The upper and lower skins of a drone's left wing, each 0.8 mm ABS, meet edge to edge along the leading edge, and something inside must join them there. An inner strip already backs the seam up to 345 mm from the root; this part carries on from that point. The leading edge lies 7.4 mm aft of the root's at 345 mm, 42 mm at 660 mm, and curves away to the tip at 742 mm. Ribs stand at 370, 465, 560 and 650 mm, and begin 7 mm behind the skins' inner nose. Air presses on the edge with up to 250 Pa at 20 m/s, and hands and grass knock against it. Temperatures run from -10 to +45 °C. One is needed per aircraft, 200 a year.

Two 0.8 mm edges give almost no glue area, so the joint needs a lap behind it. The strip is a channel that fits inside the nose and offers each skin a 7 mm wide face, with 0.18 mm left for adhesive.

The upper flange is 0.8 mm thick and thins out at its rear edge. The lower one is thickest at the nose, which is where knocks arrive. Both end where the ribs begin, so strip and ribs don't compete for the same space.

The section changes all along the span and the edge sweeps back ever faster, so no straight extrusion or bent sheet would fit. Printed PA12 follows it without a tool and gives a little when struck.

The strip starts at 345 mm against the inner one and ends at 683.8 mm, past the last rib. From there to the tip the seam has no strip behind it: 58 mm of span, nearly 110 mm along the curved edge, would hang on the skins' 0.8 mm edges alone. So before the upper skin goes on, a 5 mm bead of the same adhesive is laid in the lower skin's nose from the strip's end to the tip. The hollow is less than 4 mm high 5 mm behind the edge, so the upper skin presses into the bead, which fills the corner and grips both skins. It adds about 3 g.

CAD program (CadQuery, mm):

```python
"""Left outer nose strip."""

import math
import cadquery as cq

PRINT_WALL = 0.8
BOND = 0.18  # bond line on a shell's free inner face
BUTT = 0.2
ROOT_CHORD = 218
EDGE_SWEEP = 3.3
WING = [*[(s, front, ROOT_CHORD - s * math.tan(math.radians(EDGE_SWEEP))) for s, front in ((-20, 0), (180, 4), (365, 8), (535, 18), (615, 29))],
        (660, 42, 178), (700, 58, 173), (725, 77, 168), (737, 100, 164), (742, 132, 160)]
UPPER_FOIL = [(0, 0), (0.004, 0.007), (0.015, 0.0155), (0.04, 0.028), (0.08, 0.041), (0.15, 0.056), (0.24, 0.067), (0.34, 0.07), (0.46, 0.066), (0.6, 0.054), (0.74, 0.037), (0.87, 0.0185), (1, 0)]
LOWER_FOIL = [(0, 0), (0.004, 0.005), (0.015, 0.0095), (0.04, 0.0145), (0.08, 0.0185), (0.15, 0.022), (0.24, 0.023), (0.34, 0.022), (0.46, 0.019), (0.6, 0.014), (0.74, 0.009), (0.87, 0.0045), (1, 0)]
SKIN_WALL, WING_EDGE = 0.8, 0.7
NOSE_STRIPS, NOSE_LAP = (7, 345, 684), 7  # spans where the two strips behind the leading edge's seam start and end; a bead of adhesive backs it from there to the tip


def polar(radius, angle):
    return radius * math.cos(math.radians(angle)), radius * math.sin(math.radians(angle))


def blend(rows, x):
    """The row at x, on curves that pass through the given rows and never overshoot them."""
    k = min(max(sum(r[0] <= x for r in rows) - 1, 0), len(rows) - 2)

    def rate(i):
        return [(v - u) / (rows[i + 1][0] - rows[i][0]) for u, v in zip(rows[i], rows[i + 1])]

    def slope(i):
        if i in (0, len(rows) - 1):
            return rate(max(i - 1, 0))
        return [2 * p * q / (p + q) if p * q > 0 else 0 for p, q in zip(rate(i - 1), rate(i))]

    h = rows[k + 1][0] - rows[k][0]
    t = (x - rows[k][0]) / h
    return [(1 + 2 * t) * (1 - t) ** 2 * a + t * (1 - t) ** 2 * h * p + t * t * (3 - 2 * t) * b + t * t * (t - 1) * h * q
            for a, b, p, q in zip(rows[k], rows[k + 1], slope(k), slope(k + 1))]


def foil(rows, s, table, edge, depth=0, reach=1):
    """(x, height) along one face of an aerofoil from its nose, at a depth below the skin, over a share of the chord."""
    _, front, back = blend(rows, s)
    chord, roots = back - front, [(math.sqrt(u), v) for u, v in table]
    sweep = min(math.hypot(1, (blend(rows, s + 0.1)[1] - front) / 0.1), 7)

    def outer(x):
        u = max(x - front, 0) / chord
        return blend(roots, math.sqrt(u))[1] * chord + edge * u

    def inner(x):
        return min(outer(x - dx * sweep) - dz for dx, dz in (polar(depth, angle) for angle in range(0, 91, 6)))

    nose, tail = front + 1.3 * depth * sweep, front + reach * chord - depth
    return [(x, max(inner(x), 0.1 * outer(x)) if u else 0) for u, x in ((u, nose + u * (tail - nose)) for u, _ in table)]


def foil_edge(points, s, up):
    return cq.Edge.makeSpline([cq.Vector(x, s, up * z) for x, z in points], parameters=[math.sqrt(u) for u, _ in UPPER_FOIL])


def trim(edge, first, last):
    """The stretch of an edge between two distances along it."""
    length = edge.Length()
    return edge.trim(edge.paramAt(first / length), edge.paramAt(last / length))


def tip_stations(start, end, count=24):
    return [start + (end - start) * math.sin(1.52 * k / count) / math.sin(1.52) for k in range(count + 1)]


def nose_strip(start, end):
    """A channel inside the leading edge, on which both skins are lapped."""
    sections = []
    for s in tip_stations(start, end - BUTT, 10):
        top, bottom, inner = (foil_edge(foil(WING, s, table, WING_EDGE, SKIN_WALL + BOND + wall), s, up) for table, up, wall in ((UPPER_FOIL, 1, 0), (LOWER_FOIL, -1, 0), (UPPER_FOIL, 1, PRINT_WALL)))
        top, bottom, inner = (trim(face, first, last) for face, first, last in ((top, 0, NOSE_LAP), (bottom, 0, NOSE_LAP), (inner, 0.6, NOSE_LAP - 1.5)))
        heel = bottom.endPoint() + cq.Vector(0, 0, PRINT_WALL)
        sections.append(cq.Wire.assembleEdges([
            top,
            cq.Edge.makeLine(top.endPoint(), inner.endPoint()),
            inner,
            cq.Edge.makeLine(inner.startPoint(), heel),
            cq.Edge.makeLine(heel, bottom.endPoint()),
            bottom,
        ]))
    return cq.Workplane(obj=cq.Solid.makeLoft(sections))


def make_right_outer_nose_strip():
    return nose_strip(*NOSE_STRIPS[1:])


part = make_right_outer_nose_strip()

result = part.mirror("XZ")
```
